When a gripper's 32 mm piston finishes its opening stroke, something has to soften the blow, estimated at up to 0.6 J, and then carry 563 N at rest. It sits against the piston's front face in a rod groove 9.4 mm in diameter and 1.2 mm wide, next to the 10 mm rod, and fills the 1 mm that is left between piston and cylinder end, where the rod's hole has an 11 mm mouth. Return air enters that gap through a 1 mm hole at the cylinder wall and must stay free; there is grease, 0 to 60 °C, and a need for 1,500 a year.

A flat ring does this, so I have it die cut from 1 mm nitrile sheet, which stands the grease and needs no mould.

The hole is 9.4 mm, the groove's own size. The ring stretches over the 10 mm rod, snaps into the groove and stays with the piston. Outside it is 26 mm, which leaves a free ring 3 mm wide along the cylinder wall. The return air enters there and can act on the piston from the first moment.

At rest the ring bears on about 436 mm² outside the hole's mouth, so 563 N makes 1.3 MPa. The blow is the harder duty: 0.6 J in 0.44 cm³ is about 1.4 J/cm³. The pad's life is therefore to be tested.

CAD program (build123d, mm):

```python
"""Shock pad."""

from build123d import *

PAD_D, PAD_HOLE, PAD_T = 26, 9.4, 1
LOW = (Align.CENTER, Align.CENTER, Align.MIN)

with BuildPart() as pad:
    Cylinder(PAD_D / 2, PAD_T, align=LOW)
    Hole(PAD_HOLE / 2)

result = pad.part
```
